This is a fixed axle for a belt wheel that runs between two plates of a printer gantry. Each gantry has four, which makes 2,000 a year.

Heights are from the first plate's inner face, in mm.
- Plates: 28 apart, with facing sockets 5.05 across and 1.6 deep. Each has a countersunk hole for an M3 screw from outside.
- Wheel: three ball bearings, bore 5, together 12 high, standing from 14.5 to 26.5. Inner rings are 7.6 across.
- A loose ring, bore 5.1, fills the space from 26.5 to 28.
- Load: the belt turns by up to 90 degrees at height 20.5 and pulls the wheel with up to 205 N.
- The axle must also hold the plates at their distance.
- Bearings go on by hand. Air to 60 °C.

The wheel sits near one plate, so the axle is stepped. The first 14.5 mm is 6 across, the size of the bar, and its end is a shoulder under the lowest inner ring. The rest is 4.99, on which the bearings and ring slide by hand.

A spigot 1.5 long enters each socket, which is 0.1 deeper. The plates therefore close on the shoulder at one end and on the stacked rings at the other, and clamp only the inner rings. Both ends are tapped M3, 8 deep, for the plates' screws.

Held at both ends, the axle bends with 205 × 20.5 × 7.5 / 28 = 1,126 N mm. The tapping drill reaches just to that height, so I count the section with a 2.5 hole: 1,126 / 11.4 = 99 MPa. 303 stainless carries this, cuts freely and doesn't rust.

The part in build123d (millimetres):

```python
"""Idler pin. z = 0 lies midway between the plates, 14 above the first plate's inner face."""

from build123d import *

BEAM = 20  # T-slot profile 20 x 20, slot 6
BEARING_WIDE = 4
LEVEL = 6.5
PLATE = 9
PLATE_THIN = 5
PAD = PLATE - PLATE_THIN
ROOM = BEAM + 2 * PAD  # between an upper and a lower plate
LEAD_IN = 0.3
M3_CORE = 2.5
POST = 6
PIN_SEAT, SPIGOT, END_THREAD, END_DRILL = 4.99, 1.5, 8, 9.5
STACK = 3 * BEARING_WIDE


def rounded(corners):
    """A face from corners (x, y), or (x, y, radius) where they are round."""
    with BuildSketch(mode=Mode.PRIVATE) as sketch:
        with BuildLine():
            Polyline(*[c[:2] for c in corners], close=True)
        make_face()
        for x, y, radius in (c for c in corners if len(c) > 2):
            fillet(sketch.vertices().sort_by_distance((x, y, 0))[0], radius)
    face = sketch.face()
    return face if face.normal_at().Z > 0 else -face


def turned(profile):
    """A solid of revolution about z from (radius, height) corners."""
    with BuildPart(mode=Mode.PRIVATE) as part:
        with BuildSketch(Plane.XZ):
            add(rounded(profile))
        revolve(axis=Axis.Z)
    return part.part


STACK_FOOT = LEVEL - STACK / 2
PIN_END = ROOM / 2 + SPIGOT


def stepped(body, shoulder):
    """A pin that stands between two plates, with a spigot in each; its upper seat reaches down to the shoulder."""
    seat = PIN_SEAT / 2
    return [(0, -PIN_END), (seat - LEAD_IN, -PIN_END), (seat, LEAD_IN - PIN_END), (seat, -ROOM / 2), (body / 2, -ROOM / 2),
            (body / 2, shoulder), (seat, shoulder), (seat, PIN_END - LEAD_IN), (seat - LEAD_IN, PIN_END), (0, PIN_END)]


blank = turned(stepped(POST, STACK_FOOT))
low = -PIN_END
high = PIN_END

with BuildPart() as part:
    add(blank)
    with Locations((0, 0, high), Location((0, 0, low), (180, 0, 0))):
        CounterBoreHole(M3_CORE / 2, 3 / 2, END_THREAD, END_DRILL)

result = part.part
```
